The job: press a belt's end onto a toothed plate, and pull that end into a carriage to tension the belt. Datum: x = 0 at the belt's cut end, running outward; y = 0 at its middle; z = 0 at its back.

The belt is 16 mm wide and should be squeezed by 0.1 mm. The plate is 48 × 25 mm, with flats beside the belt from y = ±8.25 at z = −1.9, and M3 threads at x = 9 and 33, y = ±10.3. M3 × 8 screws must end at z = −5.3.

The carriage has a slot 28.4 mm wide from z = −0.4 to 6.9, open below over 25.4 mm. For its outermost 23 mm the slot widens to 42.4 mm. Two M4 screws at y = ±17.5, z = 3.4, with heads 7 mm across and 4 mm high, thread into the carriage there. No head may pass the plate's outer end. One version also locks the adjuster with two M3 from above, at x = 39.5, y = ±10.3.

Pull: 995 N. 4,000 a year.

The M4 screws sit outside the 28.4 mm slot, so the body needs two ears that travel in the wider part. An extruded 6061 bar, 42 mm wide with round edges, is sawn to 48 mm, and its edges are milled away except for ears 7 mm long.

Each ear takes half the pull, 498 N, 3.5 mm from its root. On a 7 × 7 mm section that is about 30 MPa.

Beyond the ears the body narrows to 23.8 mm for 4.5 mm. The 4 mm screw heads lie beside this neck and stay inside the plate's length.

The body is 7 mm high in a 7.3 mm slot, so it slides. The belt pulls 4 mm below the screws, which tips the inner end onto the slot's lips.

Two rims, 1.8 mm high, stand on the plate's flats and stop the squeeze at 0.1 mm. The M3 heads are sunk 4.2 mm, which brings the screw tips to the right depth. The two lock threads are 5 mm deep.

The model, in FreeCAD:

```python
"""Belt adjuster. x = 0 is the belt's cut end; the ears lie toward the plate's outer end.

The belt's back, z = 0 in the brief, lies at z = 52.2 here.
"""

import math
import FreeCAD as App
import Part
from FreeCAD import Vector

PITCH = {3: 0.5, 4: 0.7, 5: 0.8}
CLEAR = {3: 3.4, 4: 4.5, 5: 5.5}
CBORE = {3: 6, 4: 7.5}
BELT_PITCH = 3
TEETH = 40
BELT_BACK, BELT_LAND = 0.6, 0.2  # back and land, from the pitch line
TOOTH_H = 1.1
PITCH_R = TEETH * BELT_PITCH / (2 * math.pi)
AXIS_Z = 32.5
BELT_Z = round(AXIS_Z + PITCH_R, 1)
BELT_TOP = BELT_Z + BELT_BACK
CLAMP_TEETH = 16
CLAMP_W = 25
CLAMP_TROUGH = 16.5
CLAMP_L = CLAMP_TEETH * BELT_PITCH
CLAMP_SQUEEZE = 0.1  # of the belt, when the two rims beside it are screwed down on the plate's flats
RIM_H = BELT_BACK + BELT_LAND + TOOTH_H - CLAMP_SQUEEZE
CLAMP_SCREW_X, CLAMP_SCREW_Y, CLAMP_CLEAR, CLAMP_SINK = (9, 33), 10.3, 3.2, 4.2  # x from the belt's cut end; the screws end flush with the plate
CLAMP_SCREWS = [(x, s * CLAMP_SCREW_Y) for x in CLAMP_SCREW_X for s in (-1, 1)]
ADJUSTER_W = 28
ADJUSTER_H = 7
NECK_W = 23.8
NECK_L = 4.5
EAR_L = 7
EAR_R = 2
ADJUSTER_UNDER = BELT_TOP - CLAMP_SQUEEZE
ADJUSTER_TOP = ADJUSTER_UNDER + ADJUSTER_H
TENSION_Y = 17.5
TENSION_Z = ADJUSTER_UNDER + ADJUSTER_H / 2
LOCK_SCREW_X, LOCK_SCREW_TAP = 39.5, 5
PX = Vector(1, 0, 0)
PZ = Vector(0, 0, 1)
SIDES = (-1, 1)


def hole(way, point, d, depth):
    """A drilled hole from point into a face that looks along way."""
    return Part.makeCylinder(d / 2, depth, point, -way)


def drill_depth(m, depth):
    return round(depth + 1.5 * PITCH[m] + 0.15, 1)


def tapped(way, point, m, depth):
    return [hole(way, point, m, depth), hole(way, point, m - PITCH[m], drill_depth(m, depth))]


def recess(point, length, width, radius, depth):
    """A pocket with round corners, down from point; its length lies along x."""
    box = Part.makeBox(length, width, depth, point - Vector(length / 2, width / 2, depth))
    corners = [e for e in box.Edges if abs(e.tangentAt(e.FirstParameter).z) > 0.9]
    return box.makeFillet(radius, corners)


def rims(under):
    """The two ribs under the adjuster that lie beside the belt."""
    width = (CLAMP_W - CLAMP_TROUGH) / 2
    return [
        Part.makeBox(CLAMP_L, width, RIM_H, Vector(0, s * (CLAMP_TROUGH + CLAMP_W) / 4 - width / 2, under - RIM_H))
        for s in SIDES
    ]


EAR_X = (CLAMP_L - NECK_L - EAR_L, CLAMP_L - NECK_L)


def adjuster_section():
    r = ADJUSTER_H / 2
    a = Vector(0, -TENSION_Y, ADJUSTER_UNDER)
    b = Vector(0, TENSION_Y, ADJUSTER_UNDER)
    c = Vector(0, TENSION_Y, ADJUSTER_TOP)
    d = Vector(0, -TENSION_Y, ADJUSTER_TOP)
    edges = [
        Part.LineSegment(a, b).toShape(),
        Part.Arc(b, Vector(0, TENSION_Y + r, TENSION_Z), c).toShape(),
        Part.LineSegment(c, d).toShape(),
        Part.Arc(d, Vector(0, -TENSION_Y - r, TENSION_Z), a).toShape(),
    ]
    return Part.Face(Part.Wire(edges))


part = adjuster_section().extrude(PX * CLAMP_L)
part = part.fuse(rims(ADJUSTER_UNDER)).removeSplitter()

cuts = []
for x, width in ((EAR_X[0] - CLAMP_L / 2, ADJUSTER_W), (EAR_X[1] + CLAMP_L / 2, NECK_W)):
    for s in SIDES:
        point = Vector(x, s * (width + ADJUSTER_W) / 2, ADJUSTER_TOP)
        cuts.append(recess(point, CLAMP_L, ADJUSTER_W, EAR_R, ADJUSTER_H + RIM_H))
for x, y in CLAMP_SCREWS:
    point = Vector(x, y, ADJUSTER_TOP)
    cuts.append(hole(PZ, point, CLAMP_CLEAR, ADJUSTER_H + RIM_H))
    cuts.append(hole(PZ, point, CBORE[3], CLAMP_SINK))
for s in SIDES:
    cuts += tapped(PZ, Vector(LOCK_SCREW_X, s * CLAMP_SCREW_Y, ADJUSTER_TOP), 3, LOCK_SCREW_TAP)
for s in SIDES:
    cuts.append(hole(PX, Vector(CLAMP_L, s * TENSION_Y, TENSION_Z), CLEAR[4], CLAMP_L))

for tool in cuts:
    part = part.cut(tool)

result = part.removeSplitter()
Part.show(result)
```
